Background: this closes the front of a plastic fuse drawer and gives the fingers something to pull. Heights are from the fuse's axis, depths forward from the drawer's front edge.
- The drawer is 19 mm wide from -6 to +5.8, with a 15.4 mm wide box above and below. Its side walls have notches 6.6 mm high and 2.2 deep for locating.
- It stays on for life and takes a pull of 45 N.
- A clear window, 7.6 mm across on the axis, has a flange behind that must be held in.
- A thumb catch above has its underside at +8.1. It needs 1 mm of movement, then a stop.
- A lever folds over it; the lever's pocket is 14 x 14 mm and 8 mm deep. The lever's drum turns below the drawer, its top at -11.2, and the front must close the gap down to it.
- 100,000 a year, flame-retardant.

Since it never comes off, I weld it ultrasonically. PA6-GF30 V0 suits that if the drawer is the same plastic. The plate is 1.4 mm thick, and two keys at the sides drop into the notches and locate it in height for the weld. The notches run right through the walls, so the welding nest must centre it sideways. A flat back would spread the vibration over the whole of the walls' edges and melt poorly, so the plate's back has four sharp melt ridges, 0.5 mm high and 0.6 wide, where it meets the drawer's walls above and below the notches. They melt down until the plate sits on the walls. Together they are 10.2 mm long, so even if the melt spreads no wider than their feet, 45 N puts only about 7 N/mm² on the weld, which welded PA6 bears well.

The knob is 12 mm across and stands 6 mm out, so it ends 7.4 mm from the drawer and clears the lever by 0.6 mm. That is short for a pull of 45 N, so a bead of 13.4 mm at its end gives the fingertips a 0.7 mm edge. Two jaws in the mould form the neck behind it.

The knob is hollow, with a 7.8 mm hole at its root. The window shows through it and its flange is trapped behind. The plate's top edge is at +6.9, which lets the catch move 1.2 mm and then stops it. Its bottom edge is at -10.8, 0.4 mm above the lever's drum.

The part in build123d (millimetres):

```python
"""Drawer front. The origin is on the fuse's axis at the drawer's front edge; forward is -Y.
BLADE_Z and FUSE_Z are heights from the case's lower end; only their difference counts here."""

from build123d import *

PLAY = 0.2
BLADE_Z = 43
FUSE_Z = 54
SIDE_HALF = 9.5
SIDE_LOW = -6
SIDE_TOP = 5.8
BOX_HALF = 7.7
BOX_TOP = 9
CATCH_T = 0.9
CATCH_GAP = 1.2
KEY_H = 6.4
KEY_L = 2
FRONT_T = 1.4
KNOB_D = 12
KNOB_L = 6
BEAD_D = 13.4
BEAD_L = 1.4
WINDOW_D = 7.6
RIDGE_X = 7.1
RIDGE_W = 0.6
RIDGE_H = 0.5
RIDGES = [(4.6, 6.7), (-7.6, -4.6)]  # heights from and to, on the drawer's walls above and below the notches
CUT = Mode.SUBTRACT


def span(u0, u1, v0, v1, mode=Mode.ADD):
    """A rectangle by its four sides."""
    with Locations(((u0 + u1) / 2, (v0 + v1) / 2)):
        Rectangle(abs(u1 - u0), abs(v1 - v0), mode=mode)


def band(width, v0, v1, at=0, mode=Mode.ADD):
    """An upright rectangle by its width and ends."""
    span(at - width / 2, at + width / 2, v0, v1, mode)


def rod(d, y0, y1, z=0, mode=Mode.ADD):
    """A cylinder from front to back."""
    with Locations((0, (y0 + y1) / 2, z)):
        Cylinder(d / 2, y1 - y0, rotation=(90, 0, 0), mode=mode)


with BuildPart() as front:
    with BuildSketch(Plane.XZ):
        band(2 * SIDE_HALF - PLAY, SIDE_LOW + PLAY, SIDE_TOP - PLAY)
        band(2 * BOX_HALF - PLAY, BLADE_Z - FUSE_Z + PLAY, BOX_TOP - CATCH_T - CATCH_GAP)  # its top stops the pressed catch
    extrude(amount=FRONT_T)
    with BuildSketch(Plane.XZ), GridLocations(2 * SIDE_HALF - 2, 0, 2, 1):  # keys locate the weld
        Rectangle(1.4, KEY_H)
    extrude(amount=-KEY_L)
    for z0, z1 in RIDGES:  # melt ridges for the ultrasonic weld
        with BuildSketch(Plane.XY.offset(z0)), Locations((RIDGE_X, 0), (-RIDGE_X, 0)):
            Polygon((-RIDGE_W / 2, 0), (RIDGE_W / 2, 0), (0, RIDGE_H), align=None)
        extrude(amount=z1 - z0)
    with BuildSketch(Plane.XZ.offset(FRONT_T)):  # hollow knob, with a bead to pull on
        Circle(KNOB_D / 2)
    extrude(amount=KNOB_L)
    rod(BEAD_D, -FRONT_T - KNOB_L, BEAD_L - FRONT_T - KNOB_L)
    with BuildSketch(Plane.XZ.offset(FRONT_T + KNOB_L)):
        Circle(KNOB_D / 2 - 1)
    extrude(amount=-KNOB_L, taper=5, mode=CUT)
    rod(WINDOW_D + PLAY, -FRONT_T, 0, mode=CUT)

result = front.part
```
